Each tail fin of an underwater vehicle is turned by a servo in line with its stock, through a loose slider. This part takes the torque from the slider to the stock and keeps the stock in. Datum: the foot of the servo's spline; z runs outward along the stock.

- The slider is 5 mm thick and floats between z 1.5 and 7.3. Two slots, 8 mm wide, open outward from 8.5 mm off the axis, on opposite sides and, with the fin amidships, square to fore and aft.
- Inside it turns a servo hub 22 mm across.
- The stock is 9.94 mm thick, its foot at z 8, with a flat that faces ahead, 4 mm from its centre, from z 9 to 15.5.
- A fixed bush's face at z 16.5 stops the stock from pulling out.
- A 6 mm pin, pointing aft at z 11.8, limits the swing.
- Stall torque: 6 N m.
- Tools reach it only from ahead.
- Sea water; 12 a year.

Torque comes in through two slots and leaves on a flat, so this is a collar with two dogs. It is turned from 316 bar with bore and recess in one chucking, which keeps dogs and stock concentric. The dogs are then milled.

They are 7.94 mm wide, 0.06 less than the slots. At stall each carries 6,000/(2 × 13.75) = 218 N on about 4.5 × 4.5 mm, or 11 MPa. The recess is 23 mm across, 0.5 mm clear round the servo's hub, and its floor at z 7.3 leaves the slider its float.

The stock sits in a 9 mm long bore. An M5 set screw from ahead bears on the flat; the lip at the flat's end holds the stock if the screw slackens a little. Opposite it, a reamed 6 mm hole takes the stop pin. The outer face ends at z 16.3, 0.2 mm short of the bush, so an outward pull goes there and not to the servo.

The model, in CadQuery:

```python
"""Fin coupling. The collar that keeps the stock in; its two dogs lie along y."""

import cadquery as cq

STOCK_D = 10
DOG_W = 8
DOG_R = 11.5
DOG_FOOT = 2
SLIDER_PLAY = 0.06
COUPLING_D, COUPLING_FOOT, COUPLING_L, COUPLING_SCREW, SET_SCREW = 32, 7.3, 16.3, 11.8, (5, 8)
STOP_PIN_D = 6


def coupling_blank():
    return (
        cq.Workplane("XZ")
        .polyline([
            (COUPLING_D / 2 - 0.5, DOG_FOOT),
            (COUPLING_D / 2, DOG_FOOT + 0.5),
            (COUPLING_D / 2, COUPLING_L - 0.3),
            (COUPLING_D / 2 - 0.3, COUPLING_L),
            (STOCK_D / 2 + 0.5, COUPLING_L),
            (STOCK_D / 2, COUPLING_L - 0.5),
            (STOCK_D / 2, COUPLING_FOOT),
            (DOG_R, COUPLING_FOOT),
            (DOG_R, DOG_FOOT + 0.5),
            (DOG_R + 0.5, DOG_FOOT),
        ])
        .close()
        .revolve(360, (0, 0, 0), (0, 1, 0))
    )


# The dogs are what is left between the two side cuts
side_cuts = (
    cq.Workplane("XY")
    .rarray(DOG_W - SLIDER_PLAY + COUPLING_D, 1, 2, 1)
    .rect(COUPLING_D, COUPLING_D)
    .extrude(COUPLING_FOOT)
)

# Set screw on the -x side, stop pin on the +x side, each from the bore outwards
cross = cq.Workplane("YZ", origin=(0, 0, COUPLING_SCREW))
set_hole = cross.circle(SET_SCREW[0] / 2).extrude(-COUPLING_D)
pin_hole = cross.circle(STOP_PIN_D / 2).extrude(COUPLING_D)

result = coupling_blank().cut(side_cuts).cut(set_hole).cut(pin_hole)
```
